This is the locking bow of a padlock used on hasps and chain outdoors. Heights are from the body's bottom face, x from the middle between the legs.

- Body top at 33.5. Leg bores are 6.7 mm at x = ±14, with floors at 1 (left) and 24.8 (right).
- A spring under the left leg needs 6 mm of height when shut.
- Two bolt noses, underside at 27.54, are 1 mm thick at the tip and thicken upward at 45°. Locked, their tips stand at x = 12.05 and −13.65. The key draws each back 1.69 mm.
- Opened, the right leg must clear the body by 1 mm. The left must stay captive on its nose and turn freely.
- Closed, leave 18 × 22 mm clear above the body and stay below 75. The bow must pass an 8 mm hole.
- Locked pull: 1,000 N.
- Yearly need: 200,000.

16MnCr5 rod bends soft and then takes a hard case against sawing; chrome protects it from rain. The 6.5 mm rod passes the 8 mm hole. Its 14 mm centre-line bend is 2.15 diameters and leaves 21.5 × 25 mm clear, with the top at 65.

Both notches have a square shoulder at 27.5, where the noses bite 1.3 mm. They face each other, so one broach stroke between the legs cuts both.

The left leg also has a 1.6 mm deep flat. The drawn nose clears it by 0.39 mm but still overlaps the full rod by 1.2 mm. It catches the 10 mm head at the leg's end after a 10 mm rise, when the right leg, ending at 25.2, stands 1.7 mm clear. A neck 3.2 mm thick and 3 mm high above the head lets the bow turn.

At the left notch half the rod remains: 500 ÷ 16.9 plus 500 × 2.35 ÷ 8.9 is about 160 MPa.

The part in CadQuery (millimetres):

```python
"""Shackle."""

import cadquery as cq

ROD_D, LEG_X, TOP = 6.5, 14, 65
CROWN_Z = TOP - ROD_D / 2 - LEG_X
LEG_INSIDE = LEG_X - ROD_D / 2
SHORT_END, END_CHAMFER = 25.2, 0.5
LATCH_Z, ENGAGE, FLAT = 27.5, 1.3, 1.6  # shoulder of the notches, bite of a bolt, flat on the long leg
NOTCH_R, RISE = 0.3, 10
NECK_D, NECK_W, HEAD_L = 3.2, 3, 10  # swivel groove, and the long head that guides the open shackle
NECK_Z = LATCH_Z - RISE
LONG_END = NECK_Z - HEAD_L
NOSE_LAND = 1


def notch_section():
    """What the broach takes from between the legs, seen from the front: both notches and the flat."""
    short = LEG_INSIDE + ENGAGE + NOTCH_R
    land = LATCH_Z + NOSE_LAND + NOTCH_R
    inside, flat = LEG_INSIDE - 1, LEG_INSIDE + FLAT
    points = [(inside, LATCH_Z), (short, LATCH_Z), (short, land), (inside, land + short - inside),
              (-inside, land + short + FLAT - inside), (-short - FLAT, land), (-short - FLAT, LATCH_Z),
              (-flat, LATCH_Z), (-flat, NECK_Z + NECK_W / 2), (inside, NECK_Z + NECK_W / 2)]
    return cq.Sketch().polygon(points + points[:1]).vertices("<X").fillet(NOTCH_R)


path = (
    cq.Workplane("XZ")
    .moveTo(-LEG_X, LONG_END)
    .lineTo(-LEG_X, CROWN_Z)
    .threePointArc((0, CROWN_Z + LEG_X), (LEG_X, CROWN_Z))
    .lineTo(LEG_X, SHORT_END)
)
shackle = (
    cq.Workplane("XY", origin=(-LEG_X, 0, LONG_END))
    .circle(ROD_D / 2)
    .sweep(path)
    .faces("%PLANE")
    .edges()
    .chamfer(END_CHAMFER)
)

# swivel groove
groove = (
    cq.Workplane("XY", origin=(-LEG_X, 0, NECK_Z))
    .circle(ROD_D)
    .circle(NECK_D / 2)
    .extrude(NECK_W)
)
notches = cq.Workplane("XZ").placeSketch(notch_section()).extrude(ROD_D, both=True)

result = shackle.cut(groove).cut(notches)
```
